Under each side of a pool robot's tray, a potted steel weight needs a cover. The same cover has to keep the side latch's hinge pegs from dropping out of their slots, which are open below. Dimensions in mm: x from the lid's middle, y from the robot's centre line, z above the floor.

- Floor recess in the tray: z 13 to 15.5, x ±47.3, from y 106.2 outward. Nothing may hang below z 10.
- Resin surface over the weight: z 16.3.
- Tray bosses at x ±42, y 116, with 2.4 mm pilot bores.
- Latch recess to keep free: x ±37, from y 133 outward.
- Peg slots: 5.8 wide about y 139, x 34.6 to 41.8 on both sides. Pegs are 5 mm thick, axis at z 28, and must stay free to turn.
- Each peg can press down with 20 N.
- Wet, chlorinated; removed only for service. 60,000 a year.

This is a flat plate with two jobs, so I make it one ASA moulding, 2.5 mm thick to lie flush in the floor. It stops at y 132, short of the latch, and an ear runs out on each side of the latch's recess to reach the peg slots.

On each ear stands a pad of 3.6 x 4.9 mm, which rises 9.85 mm into the slot and ends 0.15 mm under the peg. The peg is trapped but turns freely. With 20 N on the pad, the ear bends where it leaves the plate, 7 mm away: 140 N mm on a section of 9.9 x 2.5 mm is about 14 MPa, which ASA carries.

Two 3.5 mm holes over the tray's bosses take thread-forming screws. The lid comes off from below, and the latch can then be dropped out.

The part in build123d (millimetres):

```python
"""Ballast lid."""

from math import radians, sin, tan
from build123d import *

DRAFT = 1  # degrees, on moulded walls
FINE = 0.6  # degrees, on ribs and in bores
SIDES = (-1, 1)
CLEAR_D = 3.4
FLOOR_Z = 13
LATCH_HALF, LATCH_PLAY = 36, 0.6
LATCH_PIVOT = (139, 28)
LATCH_PEG_D = 5
LATCH_SLOT = LATCH_PEG_D / 2 + 0.4  # half width of the slot in which a peg turns
LID_T, LID_SCREW, LID = 2.5, (42, 116), (47, 106.5, 132)  # the lid lies flush in the floor: its half length, inner and outer edge


def level(z, x=0, y=0):
    """The plane of a plan view at height z: sketches in (x, y), depth along +z."""
    return Plane((x, y, z), (1, 0, 0), (0, 0, 1))


def rect(x0, x1, y0, y1):
    return [(x0, y0), (x1, y0), (x1, y1), (x0, y1)]


def pair(half):
    """An outline from its half, mirrored about the sketch's second axis."""
    return [*half, *[(-p[0], *p[1:]) for p in reversed(half) if p[0]]]


def sketch(points, r=0):
    """A face from its corners (u, v) or (u, v, radius); r rounds those that name no radius."""
    if sum(a[0] * b[1] - b[0] * a[1] for a, b in zip(points, [*points[1:], points[0]])) < 0:
        points = points[::-1]
    corners = []
    for i, p in enumerate(points):
        here, radius = Vector(p[:2]), p[2] if len(p) > 2 else r
        back, on = ((Vector(points[(i + k) % len(points)][:2]) - here).normalized() for k in (-1, 1))
        half = radians(back.get_angle(on)) / 2
        if radius:
            corners.append([here + back * radius / tan(half), here + (back + on).normalized() * (radius / sin(half) - radius), here + on * radius / tan(half)])
        else:
            corners.append([here])
    edges = []
    for a, b in zip(corners, [*corners[1:], corners[0]]):
        if len(a) == 3:
            edges.append(Edge.make_three_point_arc(*a))
        if (b[0] - a[-1]).length > 1e-6:
            edges.append(Edge.make_line(a[-1], b[0]))
    return Face(Wire(edges))


def prism(plane, points, depth, r=0, taper=DRAFT):
    """A sketch extruded from the plane, narrowing by the draft."""
    if depth < 0:
        plane, points = Plane(plane.origin, plane.x_dir, -plane.z_dir), [(p[0], -p[1], *p[2:]) for p in points]
    face, way = sketch(points, r), Vector(0, 0, abs(depth))
    return plane * (Solid.extrude_taper(face, way, taper) if taper else Solid.extrude(face, way))


def cone(plane, d, depth, taper=FINE):
    """A circle extruded from the plane, narrowing by the draft."""
    plane = Plane(plane.origin, plane.x_dir, plane.z_dir * (1 if depth > 0 else -1))
    if not taper:
        return Solid.make_cylinder(d / 2, abs(depth), plane)
    return Solid.make_cone(d / 2, d / 2 - abs(depth) * tan(radians(taper)), abs(depth), plane)


def join(shapes):
    add(shapes, clean=False)


def take(shapes):
    add(shapes, clean=False, mode=Mode.SUBTRACT)


def pad(*args, **kwargs):
    join(prism(*args, **kwargs))


def bore(*args, **kwargs):
    take(cone(*args, **kwargs))


half, (py, pz), top = LATCH_HALF + LATCH_PLAY, LATCH_PIVOT, FLOOR_Z + LID_T
with BuildPart() as part:
    pad(level(top), pair([(*LID[:2], 3), (LID[0], 138.5, 1), (half + 7, py + LATCH_SLOT, 1), (half + 0.5, py + LATCH_SLOT), (half + 0.5, LID[2], 1)]), -LID_T)
    for sign in SIDES:
        pad(level(top, sign * (half + 2.9), py), rect(-1.8, 1.8, 0.45 - LATCH_SLOT, LATCH_SLOT - 0.45), pz - LATCH_PEG_D / 2 - 0.15 - top)  # keeps the latch's peg in
        bore(level(top, sign * LID_SCREW[0], LID_SCREW[1]), CLEAR_D + 0.1, -LID_T)

result = part.part
```
